Collars keep the wheel shafts of a small vehicle from sliding through their ball bearings. Take the bearing's end face as z = 0.

- Shaft: 3.98 mm diameter. Some collars lock on its round, others on a flat 1.5 mm from the axis.
- Bearing: the inner ring is 5.2 mm across; the outer ring starts at 6.8 mm in the same plane and must not be touched.
- A spacer sleeve, 6 mm outside and 4.1 mm inside, rests on the far end of some collars. That end must lie at z = 6 mm.
- Nuts stand beside the bearing, so everything, including whatever locks the collar, stays within 4.7 mm of the axis.
- Axial load: 12 N either way.
- It must come off and go back on with a hex key.
- Yearly need: 40,000, for dry indoor use.

The tight limit is the nuts: within a 4.7 mm radius the collar must hold a useful length of thread. I make it 9 mm across with a 4 mm bore, which leaves a 2.5 mm wall. An M2 × 2.5 grub screw then ends flush when it bears on the round shaft, and sits 0.5 mm deep on the flat.

At 0.1 N m the screw presses with roughly 0.1 / (0.2 × 0.002) = 250 N. With friction of 0.15 on both sides of the shaft, that holds 75 N against the 12 N asked.

A nose 5.8 mm across and 0.5 mm long meets the bearing. Its bore is chamfered to 4.6 mm there, so it bears on the outer 0.3 mm of the inner ring, and it stays 0.5 mm inside the outer one. The whole collar is 6 mm long, to place the sleeve.

Brass C360 cuts and taps cleanly. The collar is turned and reamed from bar, then cross-drilled and tapped in a jig. The reamer goes through once more after the tap, because the shaft has only 0.02 mm of play and a burr in the bore would stop it.

The model, in CadQuery:

```python
"""Collar. The nose, on z = 0, touches only the bearing's inner ring."""

import cadquery as cq

COLLAR_D, COLLAR_L, COLLAR_BORE, COLLAR_CHAMFER = 9, 6, 4, 0.3
COLLAR_NOSE_D, COLLAR_NOSE = 5.8, 0.5
GRUB_D = 2
GRUB_Z = (COLLAR_L + COLLAR_NOSE) / 2

grub_hole = cq.Workplane("YZ").center(0, GRUB_Z).circle(GRUB_D / 2).extrude(COLLAR_D)

collar = (
    cq.Workplane("XY", origin=(0, 0, COLLAR_NOSE))
    .circle(COLLAR_D / 2)
    .extrude(COLLAR_L - COLLAR_NOSE)
    .edges("%CIRCLE")
    .chamfer(COLLAR_CHAMFER)
    .faces("<Z")
    .workplane()
    .circle(COLLAR_NOSE_D / 2)
    .extrude(COLLAR_NOSE)
    .faces("<Z")
    .workplane()
    .cskHole(COLLAR_BORE, COLLAR_BORE + 2 * COLLAR_CHAMFER, 90)
    .cut(grub_hole)
)

result = collar
```
